Design the carrier that holds a matched pair of ball bearings in a precision rotary axis and lets them be fitted and withdrawn as one cartridge. Taking the casting's seat face as datum, its bore is 134 mm with six M6 threads on a 146 mm circle; the bearings, 110 mm outside and 60 mm long with their spacer, reach from 56 mm inside the seat to 4 mm outside it, where a 92 mm shaft nut turns beside them. A cap closes the inner end with six M4 screws on a 122 mm circle, its flange starting 58.5 mm inside the seat; outside, there is room for 168 mm diameter, with 9 mm of height inside 125 mm diameter and 15 mm beyond it. The radial load is about 330 N, run-out must stay within microns, and we make 80 a year.

Run-out decides how this is made. The sleeve is turned from C45 tube, then its 110 mm bore and 134 mm outside are ground in one holding, so that they share one centre.

The wall is 12 mm, which leaves 4 mm of steel on each side of the cap's M4 threads. At the outer end a 4 mm lip with a 100 mm bore stops the outer ring and clears the 92 mm nut by 4 mm all round.

The inner end stops 58 mm from the seat. That leaves 0.5 mm to the cap's flange, so the cap always clamps the bearings and not the sleeve.

The flange is 160 mm across and 8 mm thick, with counterbores 4 mm deep for six M6 screws. Two M6 threads on the same circle jack the cartridge out of its bore without a blow on the bearings.

CAD program (CadQuery, mm):

```python
"""Bearing sleeve. z runs outward from the inner end of the bearings, so the casting's seat face lies at z = 56."""

import cadquery as cq

FIT = 0.02
BEARING_OD = 110
BEARING_B = 20
SPACER_L = 20
PAIR_L = 2 * BEARING_B + SPACER_L
LIP_D = 100
NOSE_Z = -2
CAP_PCD = 122
SLEEVE_D, SLEEVE_FLANGE_D, SLEEVE_PCD, SEAT_Z, SLEEVE_END = 134, 160, 146, 56, 64
PITCH = {2.5: 0.45, 3: 0.5, 4: 0.7, 5: 0.8, 6: 1, 8: 1.25, 10: 1.5}
CLEAR = {2.5: 2.9, 3: 3.4, 4: 4.5, 5: 5.5, 6: 6.6, 8: 9}
CBORE = {3: 6.5, 4: 8, 5: 10, 6: 11, 8: 15}

edge = 0.5
bore_r, lip_r = BEARING_OD / 2, LIP_D / 2
sleeve_r, flange_r = (SLEEVE_D - FIT) / 2, SLEEVE_FLANGE_D / 2

# A turned section, anticlockwise, as (radius, z). Outside corners are chamfered by edge, the nose by 1.
section = [
    (bore_r, NOSE_Z + edge),
    (bore_r + edge, NOSE_Z),
    (sleeve_r - 1, NOSE_Z),
    (sleeve_r, NOSE_Z + 1),
    (sleeve_r, SEAT_Z),
    (flange_r - edge, SEAT_Z),
    (flange_r, SEAT_Z + edge),
    (flange_r, SLEEVE_END - edge),
    (flange_r - edge, SLEEVE_END),
    (lip_r + edge, SLEEVE_END),
    (lip_r, SLEEVE_END - edge),
    (lip_r, PAIR_L + edge),
    (lip_r + edge, PAIR_L),
    (bore_r, PAIR_L),
]

part = cq.Workplane("XZ").polyline(section).close().revolve(360, (0, 0), (0, 1))

# Sleeve bolts: the heads end 10 above the seat, 5 short of the room's 15
part = (
    part.faces(">Z")
    .workplane(origin=(0, 0, SLEEVE_END))
    .polarArray(SLEEVE_PCD / 2, 30, 360, 6)
    .cboreHole(CLEAR[6], CBORE[6], 4)
)

# Jacking threads
part = (
    part.faces(">Z")
    .workplane(origin=(0, 0, SLEEVE_END))
    .polarArray(SLEEVE_PCD / 2, 0, 360, 2)
    .hole(6)
)

# Cap threads in the nose, then their drilled cores
for d, depth in ((4, 8), (4 - PITCH[4], 8 + 2 * PITCH[4])):
    part = (
        part.faces("<Z")
        .workplane(origin=(0, 0, NOSE_Z))
        .polarArray(CAP_PCD / 2, 0, 360, 6)
        .hole(d, depth)
    )

result = part
```
